Three live copper switch blades at 600 V have to swing as one, driven from a single earthed steel crank at the side, and this part ties them together. Measured from the middle blade, the others are 115 mm to either side, each 6.35 mm thick with a 25.4 mm square window; the crank, 5 mm thick with a window 25.4 mm high, is centred 226 mm to the right, and a steel interlock hook rides on the part 57.5 mm to the right. At ON, the line on which the blades and the crank hinge lies 55 mm in front of the part's centre and 20 mm above it. The part passes on an estimated 21 Nm about that line with a snap, keeps the blades from sliding along it, and leaves at least 50.8 mm over its surface between phases and 25.4 mm to earthed steel. It works in 40 °C air, and 1,000 are needed a year.

The part must be stiff and also insulate, so I saw it from 25 mm square pultruded glass-fibre bar. The fibres run lengthwise, which stiffens the long bar against bending.

A square section carries torque through plain windows, with 0.2 mm of play above and below and no keys or clamps. At 21 Nm the shear stress is 21,000 / (0.208 x 25³) = 6.5 MPa in the full section. As the hinge line lies 55 mm to the front, the crank can also push the bar with up to 21,000 / 55 = 382 N, 111 mm beyond the right blade. That bends it to at most 382 x 111 / (25³ / 6) = 16 MPa, against the 200 MPa or so that such bar stands along its fibres. The pin holes raise both stresses locally, so the snap needs an endurance test.

The bar is about 365 mm long. It ends 15 mm past the centre of the left blade and 6 mm past the crank's far face.

Six 4 mm cross holes take roll pins, one on each side of every blade, about 0.2 mm clear of the copper. They stop the blades from sliding and need no machined shoulders. Between the pins of neighbouring phases 100 mm of surface remains, and the hook, the nearest earthed steel, is 48 mm from the closest pin.

CAD program (FreeCAD, mm):

```python
"""Crossbar."""

import FreeCAD as App
import Part
from FreeCAD import Vector

POLES = (-115, 0, 115)
BAR_T = 6.35
SQUARE = 25
CAM_T = 5
PLAY = 0.3
DISC_X = 229
CAM_X = DISC_X - PLAY - CAM_T
BAR_PINS = [x + s * (BAR_T / 2 + 2.2) for x in POLES for s in (-1, 1)]


def holes(points, d, depth=1200):
    """Holes that reach depth / 2 to each side of the XY plane."""
    return [Part.makeCylinder(d / 2, depth, Vector(x, y, -depth / 2)) for x, y in points]


def block(xs, ys, zs):
    size = [abs(b - a) for a, b in (xs, ys, zs)]
    return Part.makeBox(*size, Vector(min(xs), min(ys), min(zs)))


p = block((POLES[0] - 15, CAM_X + 11), (-SQUARE / 2, SQUARE / 2), (-SQUARE / 2, SQUARE / 2))
p = p.cut(holes([(x, 0) for x in BAR_PINS], 4))

result = p
Part.show(result)
```
